An electric cylinder's rod displaces air as it moves. This part lets the housing breathe and keeps dirt out.

- Datum: the housing's flat outer face. The port has a counterbore 13.4 mm wide and 2 mm deep, then an M12 x 1 thread down to 11.5 mm, with the air space below.
- Air flow: 69 cm³/s, in and out by turns (20 mm rod at 220 mm/s).
- A wire of 1 mm must not get in (IP40).
- Nothing may stand above the outer face.
- It is fitted and removed from outside with a flat screwdriver.
- Indoor air with dry dust; no mechanical load beyond tightening.
- 3,000 a year.

The sieve and the cap are one piece. Thirty holes of 0.6 mm stop a 1 mm wire and give 8.5 mm² of opening, so 69 cm³/s passes at about 8 m/s.

The head is 13.2 mm wide and 2 mm thick, which fills the counterbore flush. Its screwdriver slot is 1 mm wide and only 1.2 mm deep. That leaves 0.8 mm of floor, so the slot isn't an opening.

Acetal is moulded along the axis, with straight pins for the holes and a tapered core for the 8.2 mm bore. The M12 x 1 thread is turned afterwards, which spares the mould a split across the thread. A relief of 10.6 mm under the head lets it seat fully. About 1.3 mm of wall remains round the bore, both there and at the thread's root. The gate sits on the shank's free end, out of sight.

The model, in CadQuery:

```python
"""Vent."""

import math
import cadquery as cq

LEAD_IN = 0.5  # chamfers at fits
VENT_D = 13.2
VENT_HEAD = 2
VENT_M = 12
VENT_LONG = 10
VENT_BORE = 8.2
VENT_RELIEF = (10.6, 4.2)
VENT_SLOT, VENT_HOLE, VENT_GRID, VENT_ROWS = (1, 8.4, 1.2), 0.6, 1.1, (7, 5, 3)  # holes in each row, outward from the slot


def vent_holes():
    return [(side * row * VENT_GRID, (k - (count - 1) / 2) * VENT_GRID) for side in (-1, 1) for row, count in enumerate(VENT_ROWS, 1) for k in range(count)]


run_out = -VENT_HEAD - VENT_RELIEF[1]
bore_end = VENT_BORE / 2 - (VENT_LONG - VENT_HEAD) * math.tan(math.radians(1))

result = (
    cq.Workplane("XZ")
    .polyline([
        (0, 0),
        (VENT_D / 2, 0),
        (VENT_D / 2, -VENT_HEAD),
        (VENT_RELIEF[0] / 2, -VENT_HEAD),
        (VENT_RELIEF[0] / 2, run_out),
        (VENT_M / 2, run_out),
        (VENT_M / 2, -VENT_LONG + LEAD_IN),
        (VENT_M / 2 - LEAD_IN, -VENT_LONG),
        (VENT_BORE / 2, -VENT_LONG),
        (bore_end, -VENT_HEAD),
        (0, -VENT_HEAD),
    ])
    .close()
    .revolve(360, (0, 0), (0, 1))
    .copyWorkplane(cq.Workplane("XY"))
    .rect(*VENT_SLOT[:2])
    .cutBlind(-VENT_SLOT[2])
    .copyWorkplane(cq.Workplane("XY"))
    .pushPoints(vent_holes())
    .circle(VENT_HOLE / 2)
    .cutBlind(-VENT_HEAD)
)
```
